A track sprocket, 20 mm thick with a 56.4 mm bore and six 9 mm holes on a 74 mm circle, has to be joined to a 35 mm drive shaft with a 10 × 8 × 50 mm parallel key sunk 5 mm into it. Take the shaft's 40 mm shoulder as datum: the sprocket's middle lies 24 mm outboard, the shaft ends at 63.5 mm, and a 48 mm cap with a central M10 screw clamps whatever sits on it. The track's guide horns sweep in to a radius of 48 mm, and a fixed housing stands 12 mm behind the datum. Peak torque is 260 N m, and track pull adds up to 4 kN across the shaft. The joint works in snow at –40 °C, the sprocket must come off without the shaft, and 20 are built a year.

Torque passes from key to hub to sprocket, so I check the key first. At 260 N m it pushes with 260 / 0.0175 = 14.9 kN. Some 3 mm of its height and 40 mm of straight length bear in the hub, which gives 124 MPa. C45 yields at more than twice that.

The hub is turned from bar, then keywayed and drilled. A 92 mm flange, 14 mm thick, places the sprocket's middle at 24 mm, and its 46 mm radius passes 2 mm inside the guide horns.

Six M8 threads in the flange take the sprocket's screws from outside, so it comes off with the shaft in place. Each screw's share of the peak is 260 / 0.037 / 6 = 1.2 kN.

A 56 mm boss centres the sprocket and leaves 7 mm of wall over the keyway. It stands 50 mm out from the flange and ends 64 mm from the datum, 0.5 mm past the shaft's end, so the cap clamps the hub and not the shaft.

The part in CadQuery (millimetres):

```python
"""Sprocket hub."""

import cadquery as cq

B6207 = (35, 72, 17)
HUB_FLANGE_D, HUB_FLANGE_T, HUB_BOSS_D, HUB_L, HUB_PCD, HUB_SCREWS = 92, 14, 56, 64, 74, 6
HUB_KEY = (10, 8, 50, 5)
KEY_PLAY = 0.3


def make_sprocket_hub():
    bore, (width, height, _, depth) = B6207[0] / 2, HUB_KEY
    hub = (
        cq.Workplane("XY")
        .circle(HUB_FLANGE_D / 2)
        .extrude(HUB_FLANGE_T)
        .faces(">Z").edges().chamfer(0.5)
        .faces("<Z").edges().chamfer(1)
        .faces(">Z").workplane()
        .circle(HUB_BOSS_D / 2)
        .extrude(HUB_L - HUB_FLANGE_T)
        .faces(">Z").edges().chamfer(1)
        .faces(">Z").workplane()
        .hole(2 * bore)
        .edges(cq.selectors.RadiusNthSelector(0)).chamfer(0.5)
    )
    keyway = cq.Workplane("XY").box(
        bore + height - depth + KEY_PLAY, width, HUB_L, centered=(False, True, False)
    )
    return (
        hub.cut(keyway)
        .faces("<Z").workplane(origin=(0, 0, 0))
        .polarArray(HUB_PCD / 2, 30, 360, HUB_SCREWS)
        .hole(8)  # M8
    )


result = make_sprocket_hub()
```
